Job: close the servo opening under a drone's left wing and carry the servo that moves the elevon. All positions are from the inner end of the elevon's hinge line.

The opening is 60.8 mm along the hinge by 70.8 across it, corners 6.4, centred 155 out and 58 ahead. A frame behind the 1 mm skin gives a ledge 1.15 mm below the outside and four M3 threads on 51 x 61 mm. The wing is only about 25 mm thick here.

The servo measures 35 x 15 x 30 mm, with ear holes 43 apart. Its shaft is 8.5 from its front end, and its ears rest in a plane 156 out. Its shaft points outward along the span, 67 ahead of the hinge and 2 above it. The 22 mm arm hangs down in a plane 170 out and swings 25 degrees each way. The arm is 3 mm thick, and beside it sits a ball 6 wide in a 12 mm rod end. Peak torque is 1.8 N m. The servo must be changeable in the field, and the outside stays flush. 60 a year.

With 25 mm of wing, the 15 mm side of the servo is the only one that fits upright, so it lies on its side. I make cover and mount one piece, and the servo comes out with its cover after four screws and the one that holds the rod to its arm. That shape, curved outside and blocky inside, suits PA12 printed in powder, then filled and painted.

The panel is 60 x 70 mm and 1.1 mm thick, following the wing's surface, so it lies flush with a 0.4 mm gap. M3 button heads would stand 1.65 mm proud, so its four holes are 90° countersinks 6.3 mm wide, for M3 x 6 countersunk screws to ISO 14581. Their heads are 1.65 mm deep and reach 0.55 mm through the panel. I therefore ask the frame's designer to start the threads 2 mm below the outside, under a 4.5 mm hole; the heads are still 4 mm wide at the ledge, and the screws reach 4 mm into the threads. At its rounded corners the panel keeps 0.7 mm outside the countersinks. Two posts rise from it, 7.6 mm wide and 12 deep, with 0.2 mm to the servo's case at each end. Their 2.3 mm pilot holes take tapping screws through the ears; 1.8 N m over 43 mm is 42 N on each. The rod's pull, 1.8 N m over 22 mm or 82 N, adds 41 N to each at right angles, so 59 N acts across each screw. A solid bed fills the space between servo and panel, and stiffens the thin sheet.

The arm leaves through a slot of 32 x 10.5 mm. The swing needs 2 × (22 × sin 25° + 6) = 31 mm, and arm and ball together are 9 mm wide.

The part in CadQuery (millimetres):

```python
"""Left servo cover, where it lies in the wing: x outward from the root seam, y aft from 73 ahead of the wing's nose there, z up from the chord plane.
HINGE is the brief's datum, the inner end of the elevon's hinge line, with x outward along that line."""

import math
import cadquery as cq

PANEL = 1104
WASHOUT = 3
LEAD_SWEEP = 27.8
TRAIL_SWEEP = 21.8
ROOT_NOSE, ROOT_CHORD = 73, 356
FLARE, FLARE_SPAN = 14, 70  # the trailing edge flares into the body
WING_TOP, WING_BOTTOM = 0.055, 0.057  # of the chord
SKIN = 1.0
BOND = 0.15  # glue line
STEPS = (0, 0.14, 0.28, 0.42, 0.56, 0.7, 0.8, 0.9, 1)
PROFILE = {1: (0, 0.31, 0.61, 0.88, 1, 0.79, 0.52, 0.24, 0), -1: (0, 0.33, 0.63, 0.88, 1, 0.89, 0.66, 0.35, 0)}
ELEVON_FROM = 474
ELEVON_CHORD = 68
LINK_X = 170
ARM_T = 3
ROD = 67
SERVO_Z = 2
COVER = (60, 70)
COVER_AT = (LINK_X - 15, -ROD + 9)
COVER_R = 6
SERVO = (35, 15, 30)
SERVO_AXIS = 8.5
SERVO_HOLES = 43
ARM_Z = 14
BALL_W = 6
COVER_SINK = 6.3  # countersinks for M3 screws, ISO 14581
PILOT = 2.3  # for 2.9 tapping screws


def tan(degrees):
    return math.tan(math.radians(degrees))


def spaced(a, b, count):
    return [a + (b - a) * k / (count - 1) for k in range(count)]


def curve(xs, ys):
    """The natural cubic spline through a table, as a function."""
    n, h = len(xs), [b - a for a, b in zip(xs, xs[1:])]
    m, gain = [0.0] * n, [0.0] * n
    for i in range(1, n - 1):
        pivot = 2 * (h[i - 1] + h[i]) - h[i - 1] * gain[i - 1]
        gain[i] = h[i] / pivot
        m[i] = (6 * ((ys[i + 1] - ys[i]) / h[i] - (ys[i] - ys[i - 1]) / h[i - 1]) - h[i - 1] * m[i - 1]) / pivot
    for i in range(n - 2, 0, -1):
        m[i] -= gain[i] * m[i + 1]

    def at(x):
        i = sum(x >= knot for knot in xs[1:-1])
        a, b = (xs[i + 1] - x) / h[i], (x - xs[i]) / h[i]
        return a * ys[i] + b * ys[i + 1] + ((a**3 - a) * m[i] + (b**3 - b) * m[i + 1]) * h[i] ** 2 / 6

    return at


SHAPE = {side: curve(STEPS, heights) for side, heights in PROFILE.items()}


def wing_nose(x):
    return ROOT_NOSE + x * tan(LEAD_SWEEP)


def wing_tail(x):
    return ROOT_NOSE + ROOT_CHORD + x * tan(TRAIL_SWEEP)


def wing(x, u, side):
    """(y, z) on the left wing's outside at station x. u runs from nose to tail; side 1 is the top, -1 the underside, 0 the parting. The washout raises the trailing edge."""
    chord = wing_tail(x) - wing_nose(x)
    flare = FLARE * max(1 - x / FLARE_SPAN, 0) ** 3
    lift = (wing_tail(PANEL) - wing_nose(PANEL)) * tan(WASHOUT) * x / PANEL
    rise = side and chord * (WING_TOP if side > 0 else WING_BOTTOM) * SHAPE[side](u)
    return wing_nose(x) + (chord + flare) * u * u, lift * u * u + side * (rise + SKIN)


def under(x, u, side, depth):
    """(y, z) at a depth under the outside, measured square to it."""
    (y, z), (ya, za), (yb, zb), (yx, zx) = wing(x, u, side), wing(x, u - 1e-4, side), wing(x, u + 1e-4, side), wing(x + 0.01, u, side)
    run = math.hypot(yb - ya, zb - za)
    ny, nz = side * (zb - za) / run, -side * (yb - ya) / run
    depth *= math.hypot(1, ((yx - y) * ny + (zx - z) * nz) / 0.01)
    return y + ny * depth, z + nz * depth


def height(x, y, side):
    """z of the outside over a point of the plan."""
    low, high = 0.0, 1.0
    for _ in range(18):
        u = (low + high) / 2
        at, z = wing(x, u, side)
        low, high = (u, high) if at < y else (low, u)
    return z


def on_skin(x, y, side):
    """A place on the outside, with z pointing out of it."""
    slope_x = height(x + 1, y, side) - height(x - 1, y, side)
    slope_y = height(x, y + 1, side) - height(x, y - 1, side)
    normal = cq.Vector(-slope_x, -slope_y, 2) * side
    return cq.Location(cq.Plane(origin=(x, y, height(x, y, side)), xDir=(2, 0, slope_x), normal=normal))


def profile(x, side, depth, start, end, count):
    """The line of one surface at station x."""
    points = [cq.Vector(x, *under(x, u, side, depth)) for u in spaced(start, end, count)]
    return cq.Edge.makeSpline(points, parameters=list(range(count)))


SERVO_BAY = (-1, 570, 730, 0.45, 0.93)


def core(patch, depth):
    """All that lies deeper than depth under a patch."""
    side, x0, x1, start, end = patch
    sections = []
    for x in spaced(x0, x1, 5 + round((x1 - x0) / 22)):
        top = profile(x, side, depth, start, end, 13)
        a, b = top.startPoint(), top.endPoint()
        corners = [b, cq.Vector(b.x, b.y, -side * 30), cq.Vector(a.x, a.y, -side * 30), a]
        sections.append(cq.Wire.assembleEdges([top, *[cq.Edge.makeLine(p, q) for p, q in zip(corners, corners[1:])]]))
    return cq.Solid.makeLoft(sections)


def along(start, end, up):
    """A place at start whose x points to end."""
    way = (end - start).normalized()
    return cq.Location(cq.Plane(origin=start, xDir=way, normal=up - way * way.dot(up)))


def grid(width, length):
    return [(sx * width / 2, sy * length / 2) for sx in (-1, 1) for sy in (-1, 1)]


def hinge_point(x):
    y = wing_tail(x) - ELEVON_CHORD
    return cq.Vector(x, y, (height(x, y, 1) + height(x, y, -1)) / 2)


def plan_point(place, x, y):
    """(x, y) in plan of a point given in a place's own frame."""
    return (place * cq.Location((x, y, 0))).toTuple()[0][:2]


ELEVON_MIDDLE = (ELEVON_FROM + PANEL) / 2
HINGE_RUN = hinge_point(PANEL) - hinge_point(ELEVON_FROM)
HINGE = along(hinge_point(ELEVON_FROM), hinge_point(PANEL), HINGE_RUN.cross(cq.Vector(ELEVON_MIDDLE, *wing(ELEVON_MIDDLE, 1, 0)) - hinge_point(ELEVON_FROM)))
SERVO_PLACE = HINGE * cq.Location(cq.Plane(origin=(LINK_X - ARM_Z, -ROD, SERVO_Z), xDir=(0, -1, 0), normal=(1, 0, 0)))
SERVO_MIDDLE = SERVO_AXIS - SERVO[0] / 2
EAR_HOLES = [(SERVO_MIDDLE + s * SERVO_HOLES / 2, 0) for s in (-1, 1)]
COVER_PLAN = cq.Location((*plan_point(HINGE, *COVER_AT), 0), (0, 0, 1), TRAIL_SWEEP)
COVER_SCREWS = [on_skin(*plan_point(COVER_PLAN, *at), -1) for at in grid(COVER[0] - 9, COVER[1] - 9)]


def make_left_servo_cover():
    """The servo lies on its side between two posts, and its arm reaches out through the slot."""
    posts = (
        cq.Workplane("XY", origin=(0, 8, -12))
        .pushPoints(EAR_HOLES)
        .box(SERVO_HOLES - SERVO[0] - 0.4, SERVO[1] + 14, 12, centered=(True, True, False))
        .cut(cq.Workplane("XY").pushPoints(EAR_HOLES).circle(PILOT / 2).extrude(-10))
        .union(
            cq.Workplane("XY", origin=(SERVO_MIDDLE, SERVO[1] / 2 + 0.1, -6))
            .box(SERVO_HOLES + 4, 15, 26, centered=(True, False, True))
        )
    )
    posts = cq.Workplane(obj=posts.val().moved(SERVO_PLACE)).intersect(core(SERVO_BAY, SKIN / 2))

    outline = cq.Workplane("XY").box(*COVER, 200).edges("|Z").fillet(COVER_R)
    slot = cq.Workplane("XY", origin=(0, 0, ARM_Z + BALL_W / 2)).box(32, 60, ARM_T + BALL_W + 1.5)
    cover = (
        cq.Workplane(obj=outline.val().moved(COVER_PLAN))
        .intersect(core(SERVO_BAY, 0))
        .cut(core(SERVO_BAY, SKIN + BOND - 0.05))
        .union(posts)
        .cut(cq.Workplane(obj=slot.val().moved(SERVO_PLACE)))
    )

    # 90 degrees, right through the panel
    sink = cq.Solid.makeCone(COVER_SINK / 2 - 2, COVER_SINK / 2 + 2, 4, pnt=cq.Vector(0, 0, -2))
    for place in COVER_SCREWS:
        cover = cover.cut(cq.Workplane(obj=sink.moved(place)))
    return cover


result = make_left_servo_cover()
```
